A hydraulic motor makes a spray nozzle circle. The nozzle body hangs in a gimbal whose centre lies on the motor's axis; call that centre zero and measure along the axis. Your part sits on the motor's shaft and swings the body's bearing. Sixty a year.

The shaft is 25 mm, with a 28.5 mm shoulder at 106 mm and its end at 166 mm, where there is an M8 thread. Its 8 mm key stands 15.5 mm from the axis and runs from 118 to 160 mm. The bearing is 55 x 100 x 25 mm, centred 155 mm from zero and 11 mm off the motor's axis. Its own axis must also pass through zero, so that nothing slides as it turns. A shaft seal, 65 x 80 x 8 mm, runs between 131 and 139 mm on the bearing's axis. A cover closes the room at 187 mm.

Torque peaks at 90 N m, the bearing carries 3.3 kN, and speed is 60 rpm. Outside the seal is wet grit.

An offset of 11 mm at 155 mm from the gimbal means that the journal leans by asin(11/155) = 4.1° to the shaft's bore. So the piece is turned about its journal, and its ends, bore and keyway are cut at that tilt.

It is 70 mm long, from the shaft's shoulder to 176 mm. A washer and an M8 screw clamp it there, and still clear the cover. The journal is ground to 55.02 mm for a press fit, with a groove for a circlip. Next to it is a 65 mm seat for the seal, induction hardened and ground, because grit under the lip would wear a groove in soft steel.

The bore leaves only 3 to 5 mm of wall on the journal's thin side, and about 1.4 mm under the circlip groove. That is the weak spot, and a reason for 42CrMo4. The keyway is on the thick side. At 90 N m the key presses with 7.2 kN, about 57 MPa.

Left open, the keyway would let grit past the seal. It runs right through and reaches 15.8 mm from the axis, while the shaft's shoulder covers only 14.25 mm, and there is 0.3 mm of room above the key. So before the piece goes on, the shaft gets a strip of silicone sealant from its shoulder to the key, 12 mm long, as wide as the key and 5 mm high. The keyway is only 3.3 mm high over the shaft, so the piece, pushed on while the strip is wet, packs it full, and what is left over squeezes out past the shoulder and is wiped off. A new strip is laid whenever the piece has been off.

The part in CadQuery (millimetres):

```python
"""Eccentric. The origin is the gimbal's centre, but z is the journal's axis: the motor's shaft leans from it by CONE, toward -x."""

import math
import cadquery as cq

CIRCLIP = {20: (19, 1.3, 1.2, 2.6, 4), 55: (52, 2.15, 2, 5.4, 7.2)}  # DIN 471: groove, its width, thickness, width, lug
YOKE_FACE = -113
ORBIT_FLANGE_T = 16
ORBIT_SHAFT = 25
ORBIT_SHOULDER = (28.5, 8)
KEYWAY_W = 8.1
KEY_TOP = 15.5
THROW = 11
ECCENTRIC_L = 70
CRANK_BORE = 55
CRANK_D = 100
CRANK_W = 25
CRANK_PRESS = 0.02
CRANK_SEAL = (65, 80, 8)
GIMBAL_Z = -195
GIMBAL_LEVER = 155
CONE = math.asin(THROW / GIMBAL_LEVER)


def turned(profile):
    """A turned piece, from corners (diameter, z) of its half section."""
    return cq.Workplane("XZ").polyline([(d / 2, z) for d, z in profile]).close().revolve(360, (0, 0, 0), (0, 1, 0))


def circlip_groove(shaft, d, z):
    """Corners of a turned profile, rising from z."""
    floor, width = CIRCLIP[shaft][:2]
    return [(d, z), (floor, z), (floor, z + width), (d, z + width)]


CIRCLING_FACE = YOKE_FACE + ORBIT_FLANGE_T
ECCENTRIC_Z = CIRCLING_FACE + ORBIT_SHOULDER[1]
ECCENTRIC_FROM, JOURNAL_D, JOURNAL_FROM, JOURNAL_TO = ECCENTRIC_Z - GIMBAL_Z, CRANK_BORE + CRANK_PRESS, GIMBAL_LEVER - CRANK_W / 2, GIMBAL_LEVER + CRANK_W / 2
ECCENTRIC_PROFILE = [(0, ECCENTRIC_FROM - 3), (CRANK_SEAL[0], ECCENTRIC_FROM - 3), (CRANK_SEAL[0], JOURNAL_FROM - 3), (CRANK_SEAL[0] - 3, JOURNAL_FROM), (JOURNAL_D, JOURNAL_FROM),
                     *circlip_groove(CRANK_BORE, JOURNAL_D, JOURNAL_TO), (JOURNAL_D, JOURNAL_TO + 6), (CRANK_BORE - 2, ECCENTRIC_FROM + ECCENTRIC_L + 3), (0, ECCENTRIC_FROM + ECCENTRIC_L + 3)]

shaft = cq.Plane(
    origin=(-ECCENTRIC_FROM * math.sin(CONE), 0, ECCENTRIC_FROM * math.cos(CONE)),
    xDir=(math.cos(CONE), 0, math.sin(CONE)),
    normal=(-math.sin(CONE), 0, math.cos(CONE)),
)
bore = cq.Workplane(shaft).circle(ORBIT_SHAFT / 2).extrude(ECCENTRIC_L)
# the keyway: in fitting, silicone sealant plugs it from the shaft's shoulder to the key
keyway = cq.Workplane(shaft).box(KEY_TOP + 0.3, KEYWAY_W, ECCENTRIC_L, centered=(False, True, False))

# it is keyed on the motor's shaft and clamped on its shoulder
eccentric = (
    turned(ECCENTRIC_PROFILE)
    .intersect(cq.Workplane(shaft).circle(CRANK_D).extrude(ECCENTRIC_L))
    .cut(bore)
    .cut(keyway)
)

result = eccentric
```
